End cap for the rod side of an air cylinder that balances a lifting arm. This side holds the pressure that carries the load: 0.8 MPa, at most 0.9.

- Barrel: 200 mm bore, 210 mm outside. An O-ring 195 x 3 seals against the bore.
- Outside the cap lies a steel plate, 15 mm thick, with a 60.5 mm hole in the middle. Four tie rods on a 184 mm square pull it against the cap, which must centre it.
- Rod: 35 mm, chromed. It needs a guide bush 45 x 25 mm, a seal 35 x 45 x 8 and a wiper 35 x 43 x 4.
- A valve with a G1/2 thread, 12 mm long, screws in from the side and seals on a flat 28 mm across. The air's way is to be 15 mm wide throughout.
- The whole cylinder rides on a moving head. 40 a year.

At 0.9 MPa the air pushes with 27 kN, but the steel plate backs the cap, so aluminium 6061-T6 is strong enough and light. Nearly all of it is turned.

The 210 mm body is 32 mm high, because the valve's 28 mm flat must fit on its rim. A 13 mm spigot enters the barrel and carries the O-ring groove, 4 mm wide and 195.2 mm across, which squeezes the ring by a fifth. On the other side a 60 mm gland, as high as the plate is thick, centres it.

Wiper and seal sit in closed grooves, from the gland's end inward, with a land of 35.3 mm bore between them to back the seal. The bush is pressed in from the piston's side. The port is a 15 mm cross hole, 38 mm deep, which meets an 18 mm hole drilled from the inner face, so the air never narrows.

The part in CadQuery (millimetres):

```python
"""Rod cap, drawn with its outer end on z = 0 and the piston's side up. Its gland centres the steel plate, and holds wiper and seal in closed grooves; the bush is pressed in from the piston's side."""

import cadquery as cq

G12, G12_PITCH, SPOT_FACE = 20.96, 1.814, (28, 1.5)  # ISO 228 G1/2 port, with the flat for its sealing ring
LIFT_BORE = 15
CYL_BORE = 200
CYL_D = 210
ROD_D = 35
CYL_PLATE_T = 15
ROD_CAP_H = 32
CAP_SPIGOT = 13
GUIDE_BUSH = (ROD_D, 45, 25)
ROD_SEAL = (ROD_D, 45, 8)
GLAND_D = 60
ROD_WIPER = (ROD_D, 43, 4)
ROD_GLAND = [(41, 2), ROD_WIPER[1:], (ROD_D + 0.3, 6), ROD_SEAL[1:]]  # from outside: the wiper's lip and groove, the land that backs the seal, its ISO 5597 groove
CAP_PORT = 16


def stepped(outside, inside, edge=0.5):
    """Half section of a turned piece that stands on z = 0, with a lead-in chamfer at each end and shoulder."""
    def side(steps, way):
        points, z, radii = [], 0, [way * d / 2 for d, _ in steps]
        for k, (r, (_, length)) in enumerate(zip(radii, steps)):
            low, high = (edge if r and all(r - other > 1.5 * edge for other in others) else 0 for others in (radii[:k], radii[k + 1:]))
            points += [(r - low, z), (r, z + low), (r, z + length - high), (r - high, z + length)]
            z += length
        return [(way * r, z) for r, z in dict.fromkeys(points)]
    return cq.Workplane("XZ").polyline(side(outside, 1) + side(inside, -1)[::-1]).close()


def peg(diameter, plane, at, length):
    return cq.Workplane(plane, origin=at).circle(diameter / 2).extrude(length)


CAP_SEAT = [(CYL_BORE - 0.2, 4), (CYL_BORE - 4.8, 4), (CYL_BORE - 0.2, CAP_SPIGOT - 8)]  # groove for a 3 mm O-ring

length, port, seat = CYL_PLATE_T + ROD_CAP_H + CAP_SPIGOT, CYL_PLATE_T + CAP_PORT, GUIDE_BUSH[1:]
throat = (ROD_D + 2, length - sum(step for _, step in (*ROD_GLAND, seat)))
mouth = (0, CYL_D / 2, port)
flat = (0, CYL_D / 2 - SPOT_FACE[1], port)

result = (
    stepped([(GLAND_D, CYL_PLATE_T), (CYL_D, ROD_CAP_H), *CAP_SEAT], [*ROD_GLAND, throat, seat], 1)
    .revolve(360, (0, 0, 0), (0, 1, 0))
    .cut(peg(SPOT_FACE[0], "XZ", mouth, SPOT_FACE[1]))
    # the core hole goes three pitches deeper than the thread
    .cut(peg(G12, "XZ", flat, 15))
    .cut(peg(G12 - G12_PITCH, "XZ", flat, 15 + 3 * G12_PITCH))
    .cut(peg(LIFT_BORE, "XZ", mouth, 38))
    .cut(peg(18, "XY", (0, CYL_D / 2 - 38, length), -(length - port + 8)))
)
```
